The right wing of our mapping drone needs its aileron, which must swing 20° up and 15° down. Light weight matters more than hardness; 300 a year.

Datum: the wing's leading edge at its root; x aft, y outboard. The hinge line runs from x 189, y 572, 6 mm above the chord line, to x 130, y 1086, 1.8 mm above it. The wing's trailing edge is at x 254 and 167 there, and the wing is about 14 and 9 mm thick at the hinge. The bay ends at y 570.5 and 1087.5, and its front edge is 0.5 mm ahead of the hinge line.

A flexible strip, 16 mm wide, 0.8 thick and 502 long, forms the hinge. Half its width belongs to you. It runs from 122 mm inboard to 380 mm outboard of the control horn.

The horn is a 2 mm plate at y 700, below the hinge; its root reaches from 6 to 26 mm behind the hinge line, and its top edge lies 3.5 mm below that line. Air loads reach 0.17 N m. At full swing a stalled servo pulls with up to about 60 N, at a point on the horn 30 mm from the hinge.

Solid moulded foam is light and cheap to replace, though it dents. Without a skin it is too soft in twist: under air loads of 0.17 N m, and with a shear modulus of about 8 MPa, the outer end lags the horn by some 10°, half the upward swing. So it gets a skin of 80 g/m² glass cloth, laid at 45° in epoxy over the outside and the bevels; that adds about 9 g and keeps the twist under 1°. The skin is only about 0.1 mm thick, which the gaps to the wing allow.

The outside continues the wing's section. The trailing edge is 3 mm thick, since thinner foam would crumble in handling. The ends stop at y 572 and 1086, leaving 1.5 mm to the bay.

The nose stands 0.5 mm behind the hinge line and falls back in two bevels, 22° above and 17° below. That is each swing plus 2°, so the nose never meets the wing. The bevels are also where the mould parts, and the piece draws aft.

A slot just under 1 mm high, which ends 8.2 mm behind the hinge line, takes the hinge strip, with room for adhesive. A pocket in the underside, 40 mm along the span, takes a block of beech wood for the horn. It ends 40 mm behind the hinge, and its roof lies level with the horn's top edge. Both open at the nose, so they need no extra slide in the mould.

Set straight into the foam, the horn's root would grip only about 20 x 5 mm of it on each side. That holds the air loads, but not a stalled servo: 60 N, acting 24 mm below the middle of the root, shears the foam at about 2 N/mm², and it bears some 0.5. So the horn is glued into the block: beech, with its grain fore and aft. The horn shears it mostly across the grain, where beech bears some 3 N/mm², but softer lime only some 2. The block's top spreads the pull over about 40 x 38 mm, and the foam sees about 0.2 N/mm².

The block is sawn from a piece 40 x 40 x 6 mm and weighs about 5 g. A slot for the horn, 2.1 mm wide, runs through its full height from the front to 26 mm behind the hinge. The block is glued in and sanded flush with the underside and the lower bevel, to some 6 mm thick in front and 4 mm at the rear. Then the skin goes over it, and is slit for hinge strip and horn.

CAD program (CadQuery, mm):

```python
"""Right aileron. Origin on the hinge line at the horn (y 700 in the wing), x aft, y outboard along the hinge, z up."""

import math
import cadquery as cq

WING = [(0, 0, 279), (366, 1, 268), (570, 4, 254), (730, 9, 238), (890, 16, 212), (1020, 25, 184), (1085, 32, 167), (1115, 39, 157), (1137, 54, 144), (1147, 74, 129), (1150, 90, 116)]
WING_FOIL = (0.095, 0.018)
CAMBER_AT = 0.35
EDGE = 0.7  # half the thickness of a trailing edge
FOAM_EDGE = 1.5  # the same in moulded foam
AILERON_HINGE, AILERON_HORN_Y, AILERON_RANGE = [(189, 572, 6), (130, 1086, 1.8)], 700, (-20, 15)
HINGE_GAP = 1
STRIP_W = 16
STRIP_SLOT = 1
AILERON_STRIP = (-122, 380)
HORN_SINK = -3.5
BLOCK_END, BLOCK_W = 40, 40  # the horn's wooden block: how far it reaches behind the hinge line, and its width along the span


def smooth(rows, x):
    """The row at x, on curves that pass through the rows and never overshoot them."""
    def rate(i):
        return [(v - u) / (rows[i + 1][0] - rows[i][0]) for u, v in zip(rows[i], rows[i + 1])]

    def slope(i):
        if i in (0, len(rows) - 1):
            return rate(min(i, len(rows) - 2))
        return [2 * p * q / (p + q) if p * q > 0 else 0 for p, q in zip(rate(i - 1), rate(i))]

    k = min(max(sum(r[0] <= x for r in rows) - 1, 0), len(rows) - 2)
    h = rows[k + 1][0] - rows[k][0]
    t = (x - rows[k][0]) / h
    return [(1 + 2 * t) * (1 - t) ** 2 * a + t * (1 - t) ** 2 * h * p + t * t * (3 - 2 * t) * b + t * t * (t - 1) * h * q
            for a, b, p, q in zip(rows[k], rows[k + 1], slope(k), slope(k + 1))]


def curve(points):
    return cq.Edge.makeSpline(points, parameters=list(range(len(points))))


def foil_point(rows, foil, y, s, side, edge=EDGE):
    """A point at the part s of the chord, on the upper (1) or lower (-1) side."""
    (thick, camber), (_, nose, tail) = foil, smooth(rows, y)
    swell = 5 * thick * (0.2969 * s ** 0.5 - 0.126 * s - 0.3516 * s ** 2 + 0.2843 * s ** 3 - 0.1036 * s ** 4)
    arch = camber * (1 - ((s - CAMBER_AT) / (CAMBER_AT if s < CAMBER_AT else 1 - CAMBER_AT)) ** 2)
    blunt = EDGE * math.tanh(4 * s ** 0.5) + (edge - EDGE) * s ** 8
    return cq.Vector(nose + (tail - nose) * s, y, (arch + side * swell) * (tail - nose) + side * blunt)


def surface(rows, foil, start=0.0, edge=EDGE):
    """A flying surface along y, from start to the tip."""
    tip, closing = rows[-1][0], 1.53
    first = math.asin(start / tip)
    count = round(14 * (closing - first))
    sections = []
    for i in range(count + 1):
        y = tip * math.sin(first + (closing - first) * i / count) / math.sin(closing)
        upper, lower = ([foil_point(rows, foil, y, (k / 12) ** 2, way, edge) for k in range(13)] for way in (1, -1))
        sections.append(cq.Wire.assembleEdges([curve(upper), cq.Edge.makeLine(upper[-1], lower[-1]), curve(lower[::-1])]))
    return cq.Workplane(obj=cq.Solid.makeLoft(sections))


def slab(x0, x1, y0, y1, z0, z1):
    return cq.Workplane("XY", origin=(x0, y0, z0)).box(x1 - x0, y1 - y0, z1 - z0, centered=False)


def hinge_frame(hinge, y):
    """Origin on the hinge at the horn, y along the hinge, x aft."""
    a, b = (cq.Vector(*p) for p in hinge)
    along = (b - a).normalized()
    aft = along.cross(cq.Vector(0, 0, 1)).normalized()
    return cq.Location(cq.Plane(a + (b - a) * ((y - a.y) / (b.y - a.y)), aft, aft.cross(along)))


AILERON_AT = hinge_frame(AILERON_HINGE, AILERON_HORN_Y)


def bevelled_nose(swing):
    """All that lies behind a control surface's nose, which is bevelled for its swing."""
    up, down = (HINGE_GAP / 2 + 30 * math.tan(math.radians(abs(v) + 2)) for v in swing)
    return (
        cq.Workplane("XZ", origin=(0, -200, 0))
        .polyline([(up, 30), (HINGE_GAP / 2, STRIP_SLOT / 2), (HINGE_GAP / 2, -STRIP_SLOT / 2), (down, -30), (130, -30), (130, 30)])
        .close()
        .extrude(-660)
    )


def control_slots(strip):
    """Slot for the hinge strip and pocket for the horn's block, open toward the nose."""
    return [slab(-5, STRIP_W / 2 + 0.2, strip[0] - 1, strip[1] + 1, -STRIP_SLOT / 2 + 0.02, STRIP_SLOT / 2 - 0.02),
            slab(-5, BLOCK_END + 0.1, -BLOCK_W / 2 - 0.05, BLOCK_W / 2 + 0.05, -20, HORN_SINK)]


def aileron_block():
    block = surface(WING, WING_FOIL, start=500, edge=FOAM_EDGE).intersect(
        slab(0, 300, AILERON_HINGE[0][1], AILERON_HINGE[1][1], -40, 40)
    )
    return cq.Workplane(obj=block.val().moved(AILERON_AT.inverse))


def control_surface(block, swing, strip):
    flap = block.intersect(bevelled_nose(swing))
    for slot in control_slots(strip):
        flap = flap.cut(slot)
    return flap


def make_aileron_right():
    """The moulded foam alone; the horn's block and a glass skin of about 0.1 mm are added to it."""
    return control_surface(aileron_block(), AILERON_RANGE, AILERON_STRIP)


result = make_aileron_right()
```
